A wheeled robot carries its battery under the chassis plate, and this part holds it there. Ten a year. Datum: the floor under the robot's middle, x forward, z up.

- The chassis plate is flat steel, underside at z = 155; the part is joined to it for good.
- Battery: 420 x 180 x 95 mm, 9.5 kg, centred at x = -55, y = 0. It has four M6 threads in its underside, at ±180 and ±60 mm from its centre, and a plug at each end. It must come out without lifting the robot's upper half.
- The part should also stiffen the plate, which carries about 90 kg on posts at x = ±270 and rests on castors at x = ±306.
- The castors swivel about y = ±203 and sweep a 101 mm radius.
- Keep 40 mm off the floor, screw heads included, and within x = ±390.
- Damp floors, disinfectant.

The battery has to slide out endways, so the tub is a channel with open ends, which also leaves both plugs free. I laser-cut it from 3 mm S235 and bend up two sides. Steel welds straight to the chassis, and the powder coat goes on after welding.

The sides are 105 mm high, which puts the floor of the tub at z = 50. Button heads under it still clear 46 mm. The battery's top then lies 7 mm below the plate.

Outside, the channel is 194 mm wide. That leaves 4 mm on each side of the battery and about 5 mm to the sweep of the castors, so there is little to gain either way. It is 720 mm long, far more than the battery needs, because it then runs past the posts and the castors at both ends. Welded under the plate it closes a box section there. Four 6.6 mm holes take the battery's screws from below.

CAD program (CadQuery, mm):

```python
"""Battery tub. Z = 0 is its underside, 50 mm above the floor; X and Y are the robot's."""

import cadquery as cq

CLEAR = {2: 2.4, 2.5: 2.9, 3: 3.4, 4: 4.5, 5: 5.5, 6: 6.6, 8: 9, 10: 11, 12: 12.5}
CHASSIS_Z = 155
TUB_L, TUB_W, TUB_Z, TUB_T = 720, 194, 50, 3
BATTERY_X = -55
BATTERY_SCREWS = (360, 120)

t = TUB_T
y = TUB_W / 2 - 2 * t
height = CHASSIS_Z - TUB_Z

part = (
    cq.Workplane("YZ")
    .moveTo(-y, 0)
    .lineTo(y, 0)
    .tangentArcPoint((y + 2 * t, 2 * t), relative=False)
    .lineTo(y + 2 * t, height)
    .lineTo(y + t, height)
    .lineTo(y + t, 2 * t)
    .tangentArcPoint((y, t), relative=False)
    .lineTo(-y, t)
    .tangentArcPoint((-y - t, 2 * t), relative=False)
    .lineTo(-y - t, height)
    .lineTo(-y - 2 * t, height)
    .lineTo(-y - 2 * t, 2 * t)
    .tangentArcPoint((-y, 0), relative=False)
    .close()
    .extrude(TUB_L / 2, both=True)
)

result = (
    part.faces("<Z")
    .workplane(origin=(BATTERY_X, 0, 0))
    .rect(*BATTERY_SCREWS, forConstruction=True)
    .vertices()
    .hole(CLEAR[6])
)
```
